This part holds the three servos that move a robot hand's thumb, and the upper end of the thumb's pivot pin. Datum: middle of the wrist face, x to the thumb side, y to the back, z to the fingers.

- Servos: 23 x 12 x 27.5 mm cases, with ears 7 to 8.5 mm behind the shaft face and M2 holes. The shaft is 6 mm from one end of the case, which lies toward the thumb side on the first servo below and toward the back on the other two. Shafts point to the wrist. Shaft faces at (9.3, −14.5, 17.2) and (17.0, 13.7, 20.8), both parallel to the pin, and (33.1, 9, 37.1), upright. Each reacts 0.59 N m.
- Pin: 2 mm, ending at (23.0, −14.5, 40.3), leaning 20° toward −x. The thumb turns on it. The pull of its two cords, up to 66 N each, and 10 N at its tip together put about 75 N on this end.
- Back shell: faces at y −4.2 with 4.4 mm spigots, 1.2 high, at x/z (23, 45.2) and (−16, 27), and M2 pilots there and at (17, 49). A slot in this shell, 12.5 mm wide and 1.9 mm high, takes the back ear of each of the last two servos. Spigot spacing scatters by ±0.3 mm between prints.

Servo leads need guiding near (−26, −9, 31). We build 200 a year, indoors.

Three servos and a pin that must keep their places to each other argue for one piece. Sintered PA12 allows servo seats at two different angles without tooling, and only the pin's seat is drilled afterwards.

The spigot beside the pin sits in a round 4.6 mm socket and so places the frame. The far socket is a slot, 4.6 x 5.1 mm, along the line between the two. It gives 0.1 + 0.25 = 0.35 mm either way against the 0.3 mm scatter, and still stops the frame from turning. Its screw hole and countersink are drawn out too, or the screw head would pull the frame back.

A 5 mm thick arm with a gusset carries the pin's 75 N. The first servo drops into a pocket with 0.25 mm a side and is held by four M2 screws through its ears. The other two are held by two M2 screws each through the front ear, and by the back shell's slot at the back ear. They need that slot: a cord pulls 66 N at 14.4 mm from the ear's seat, which is 0.95 N m, and the slot, 28 mm behind the screws, takes it with 34 N. A thin wall closes the back of the thumb's pocket, with a slot for a cord. A slit clip on a short arm gathers the leads.

The model, in CadQuery:

```python
"""Servo frame."""

import cadquery as cq

FREE = 2.1
LEAD_IN = 0.3
M2_PILOT = 1.6
M2_CLEAR = 2.2
FLANGED_L = 6.0
PLAY, SNUG = 0.25, 0.15  # a side: where printed pieces move or drop in, and where they locate each other
FAR = 150  # beyond any piece, for cuts that go right through
THUMB_TILT = 20  # the abduction axis leans toward the little finger; its frame is X along the pocket, Y, Z up the axis
ABDUCTION_AXIS = (35.4, -14.5)
POCKET_FLOOR = 2.9
ROOT_FOOT = 3.1
ROOT_H = 23
ROOT_GUIDES = [(7.2, -1.8, 4.7), (6.2, -4.4, 17.4)]  # flexor and CMC cord: guide pulley x, y and cord level
CASE_SHORT, CASE_LONG, CASE_HALF, CASE_H = 6, 17, 6, 27.5  # servo sizes
EAR_OUT, EAR_TOP, EAR_UNDER, EAR_HOLE, EAR_SPREAD = 4.5, -7, -8.5, 2.6, 3.5
GROOVE = 5.9
CMC_SPOOL = (33.1, 9, 31.2)
FLEXOR_SPOOL = (23.1, 13.7)  # in the thumb's tilted frame
CRANK_AXIS = (14.6, -14.5)
CRANK_TOP = 13
FRAME_SCREWS, FRAME_BACK, FRAME_FRONT = [(23, 45.2), (-16, 27), (17, 49)], -4.2, -8.3
FRAME_SPIGOT, FRAME_SPIGOT_H, FRAME_FIT = 4.4, 1.2, 0.1  # round the first two screws: they line up the two seats of the abduction pin
FRAME_SLOT = 0.5  # the far spigot's socket and screw hole are this much longer than wide, along the line to the near one
LEAD_CLIP, LEAD_LANE, CLIP_WALL, CLIP_H = (-26.4, -9, 31), 1.9, 1.4, 3
TILTED = cq.Location((0, 0, 0), (0, 1, 0), -THUMB_TILT)
SERVOS = {
    "abduction": TILTED * cq.Location(cq.Plane((*CRANK_AXIS, CRANK_TOP), (1, 0, 0), (0, 0, -1))),
    "CMC": cq.Location(cq.Plane((CMC_SPOOL[0], CMC_SPOOL[1], CMC_SPOOL[2] + GROOVE), (0, 1, 0), (0, 0, -1))),
    "flexor": TILTED * cq.Location(cq.Plane((*FLEXOR_SPOOL, ROOT_FOOT + ROOT_GUIDES[0][2] + GROOVE), (0, 1, 0), (0, 0, -1))),
}
EAR_HOLES = [(x, y) for x in (-CASE_LONG - EAR_HOLE, CASE_SHORT + EAR_HOLE) for y in (-EAR_SPREAD, EAR_SPREAD)]
FRAME_HOLES = [SERVOS[name] * cq.Location((*at, EAR_TOP)) for name, count in (("abduction", 4), ("CMC", 2), ("flexor", 2)) for at in EAR_HOLES[:count]]


def slab(corners, low, high, place=cq.Location()):
    """Extrudes an outline through corners (x, y) or (x, y, radius) from low to high along Z of place."""
    body = cq.Workplane("XY", origin=(0, 0, low)).polyline([c[:2] for c in corners]).close().extrude(high - low)
    for x, y, radius in (c for c in corners if len(c) == 3):
        body = body.edges(cq.selectors.NearestToPointSelector((x, y, (low + high) / 2))).fillet(radius)
    return body.val().moved(place)


def block(xs, ys, zs, place=cq.Location(), radius=0):
    body = cq.Workplane("XY", origin=(xs[0], ys[0], zs[0])).box(xs[1] - xs[0], ys[1] - ys[0], zs[1] - zs[0], centered=False)
    if radius:
        body = body.edges("|Z").fillet(radius)
    return body.val().moved(place)


def hole(at, d, low=-FAR, high=FAR, place=cq.Location()):
    return cq.Workplane("XY", origin=(*at, low)).circle(d / 2).extrude(high - low).val().moved(place)


def sink(at, level, side, d, wide, place=cq.Location()):
    """A 90 degree countersink from d out to wide at that level, open toward side."""
    depth = (wide - d) / 2
    cone = cq.Solid.makeCone(d / 2, wide / 2 + 0.2, depth + 0.2, cq.Vector(*at, level - side * depth), cq.Vector(0, 0, side))
    return cone.moved(place)


def long_hole(place, d, travel, low, high, taper=0):
    """A hole drawn out by travel along X of place. It is d wide at low; with a taper of -45 it opens toward high as a countersink."""
    return cq.Workplane("XY", origin=(0, 0, low)).slot2D(travel + d, d).extrude(high - low, taper=taper).val().moved(place)


def across(half):
    return -half, half


def make_servo_frame():
    """Carries the three thumb servos and the top of the abduction pin"""
    front_view = cq.Location(cq.Plane.named("XZ"))  # levels on it count toward the palm side
    (a, y), ear, top = CRANK_AXIS, CRANK_TOP - EAR_UNDER, ROOT_FOOT + ROOT_H + 0.3
    x2, z2 = FRAME_SCREWS[1]
    frame = (
        cq.Workplane(obj=block((a - CASE_LONG - 5.2, a + CASE_SHORT + 5.2), (y - CASE_HALF - 1.6, FRAME_BACK), (ear, ear + 6.5), TILTED, radius=1.5))
        .union(block((-CASE_LONG - 4.8, -CASE_LONG - PLAY), across(CASE_HALF), (EAR_UNDER - 6.5, EAR_UNDER), SERVOS["flexor"]))
        .union(slab([(-CASE_LONG - PLAY, -CASE_HALF), (-CASE_LONG - PLAY, CASE_HALF), (-CASE_LONG - 5.2, CASE_HALF, 2.6), (-CASE_LONG - 5.2, -CASE_HALF)], EAR_UNDER - 6.5, EAR_UNDER, SERVOS["CMC"]))
        .union(block((a + CASE_SHORT, a + CASE_SHORT + 5), (y - 4, FRAME_BACK), (ear + 6, top + 5), TILTED))
        .union(slab([(a + CASE_SHORT, y - 4), (ABDUCTION_AXIS[0] + 2.8, y - 4, 3), (ABDUCTION_AXIS[0] + 2.8, FRAME_FRONT), (a + CASE_SHORT, FRAME_FRONT)], top, top + 5, TILTED))
        .union(slab([(13, 37), (26, 41.2), (26, 46.5), (28, 46.5), (28, 51.5), (13, 51.5, 2)], -FRAME_FRONT, 13.2, front_view))
        .union(slab([(13, 36), (26, 40.8), (26, 52.3), (13, 52.3, 2)], -FRAME_BACK, 9, front_view))  # lies on the shell's pier
        .union(slab([(13, 37), (24, 41), (18, 45), (13, 45)], 13, -y + 4, front_view))  # gusset over the pin's arm
        .union(slab([(x2 - 3.6, z2 - 3, 3), (x2 + 1.5, z2 - 8), (x2 + 9, z2 - 5), (x2 + 3, z2 + 5.5), (x2 - 3.6, z2 + 5.5)], -FRAME_BACK, -FRAME_FRONT, front_view))
    )
    # A slit clip gathers the leads above their sockets, and keeps them from the seam and the little finger's spool
    clip, inside = cq.Location(LEAD_CLIP), (LEAD_LANE + 0.3, 1.5 * LEAD_LANE + 0.3)
    frame = (
        frame.union(block((0, x2 - 3 - LEAD_CLIP[0]), (FRAME_FRONT - LEAD_CLIP[1], FRAME_BACK - LEAD_CLIP[1] - 0.6), across(CLIP_H / 2), clip))
        .union(block(across(inside[0] + CLIP_WALL), across(inside[1] + CLIP_WALL), across(CLIP_H / 2), clip, radius=2))
        .cut(block(across(inside[0]), across(inside[1]), across(CLIP_H), clip, radius=0.8))
        .cut(block(across(0.6), (-8, 0), across(CLIP_H), clip))
    )
    # Back wall of the thumb's pocket, with a slot for the flexor cord
    frame = (
        frame.union(block((2.8, 36.5), (-3, -1.4), (POCKET_FLOOR + 0.3, CRANK_TOP + 0.4), TILTED))
        .union(block((2.8, FLEXOR_SPOOL[0] - CASE_HALF - 0.4), (FRAME_BACK - 1, -1.4), (CRANK_TOP + 0.2, ear + 3), TILTED))
        .cut(block((15, 34), (-5, 0), (6.2, 9.8), TILTED))
    )
    for servo in SERVOS.values():
        frame = frame.cut(block((-CASE_LONG - PLAY, CASE_SHORT + PLAY), across(CASE_HALF + PLAY), (-CASE_H - 0.3, 0.3), servo))
        frame = frame.cut(block((-CASE_LONG - EAR_OUT - 2 * PLAY, CASE_SHORT + EAR_OUT + PLAY), across(CASE_HALF + PLAY), (EAR_UNDER, 0), servo))
    for place in FRAME_HOLES:
        frame = frame.cut(hole((0, 0), M2_PILOT, -FLANGED_L - 1, 0, place))
    (near, far, third), socket, floor = FRAME_SCREWS, FRAME_SPIGOT + 2 * FRAME_FIT, FRAME_SPIGOT_H + SNUG - FRAME_BACK
    for at in (near, third):
        frame = (
            frame.cut(hole(at, M2_CLEAR, place=front_view))
            .cut(sink(at, -FRAME_FRONT, 1, M2_CLEAR - 0.2, 4, front_view))
            .cut(hole(at, 4.4, -FRAME_FRONT, 40, front_view))
        )
    # The near spigot places the frame in a round socket; the far one lies in a slot, and only keeps it from turning
    slotted = front_view * cq.Location(cq.Plane((*far, 0), (near[0] - far[0], near[1] - far[1], 0), (0, 0, 1)))
    turned = slotted * cq.Location((0, 0, 0), (1, 0, 0), 180)
    return (
        frame.cut(hole(near, socket, 0, floor, front_view))
        .cut(sink(near, -FRAME_BACK, -1, socket, socket + 2 * LEAD_IN, front_view))
        .cut(long_hole(slotted, socket, FRAME_SLOT, 0, floor))
        .cut(long_hole(turned, socket, FRAME_SLOT, FRAME_BACK - LEAD_IN, FRAME_BACK + 0.2, taper=-45))
        .cut(long_hole(slotted, M2_CLEAR, FRAME_SLOT, 0, -FRAME_FRONT))
        .cut(long_hole(slotted, M2_CLEAR - 0.2, FRAME_SLOT, -FRAME_FRONT - 1, -FRAME_FRONT + 0.2, taper=-45))
        .cut(hole(ABDUCTION_AXIS, FREE, top - 1, top + 15, TILTED))  # the pin is tight in the shell only
        .cut(sink(ABDUCTION_AXIS, top, -1, FREE, FREE + 1, TILTED))
    )


result = make_servo_frame()
```
